Above the stator of an oil-filled motor, the supply leads lie in a loose turn round the shaft. Please design a barrier that stops them from drifting inward onto the rotor.

Measure heights from the stator core's upper face. The slot insulation ends 2 mm up, and its ends can carry the barrier. The coil head stands round it, with a clear opening of 42.4 mm diameter, up to 22 mm. Above that the leads are free, up to the flat underside of the upper housing at 46.8 mm. The thinnest sleeved lead is over 1 mm across. Inside turns the rotor's end ring, 38.4 mm in diameter and 12 mm high; keep at least 1 mm away from it all round.

The barrier must insulate at 230 V and live in warm mineral oil. It carries only the push of the leads. One per motor, 20,000 a year.

The load is a few soft wires, so a thin insulating collar is enough. It is a strip of 0.5 mm polyester film, die-cut and rolled hot into a ring with lapped ends. The film stands warm oil and needs no mould.

The outside diameter is 42.4 mm, so the coil head's opening holds the collar upright and central. The bore is then 41.4 mm, which leaves 1.5 mm to the rotor's end ring. Where the ends lap, the wall is 1 mm thick and leaves 1.0 mm. That is just what must stay free, so the film must be no thicker than 0.5 mm.

The collar stands on the slot insulation at 2 mm and is 44.3 mm high. It ends at 46.3 mm, 0.5 mm under the housing. The thinnest lead is over 1 mm across and cannot slip through, while the film is not crushed when the housing goes on.

The model, in build123d:

```python
"""Lead fence. Stands inside the upper coil head and keeps the leads off the rotor.
z = 0 is its foot, 2 mm above the stator core's upper face."""

from build123d import *

BEAD_Z = (15.5, 133.5)
LOWER_H = 36
CORE_L = 140
LINER_CUFF = 2
AUX_HEAD_R = (21.5, 26)
LACE_T = 0.3
FENCE_T = 0.5
UPPER_Z = 358
LOWER_Z = BEAD_Z[1] + 1.7
CORE_Z = LOWER_Z + LOWER_H
CUFF_Z = CORE_Z + CORE_L + LINER_CUFF
FENCE = (AUX_HEAD_R[0] - LACE_T - FENCE_T, FENCE_T, UPPER_Z - CUFF_Z - 0.5)
UP = (Align.CENTER, Align.CENTER, Align.MIN)


def ring(bore, outside, height):
    with BuildPart() as part:
        Cylinder(outside / 2, height, align=UP)
        Hole(bore / 2)
    return part.part


def film_collar(r, thickness, height):
    """A strip closed into a ring; its lapped ends are drawn as one"""
    return ring(2 * r, 2 * (r + thickness), height)


result = film_collar(*FENCE)
```
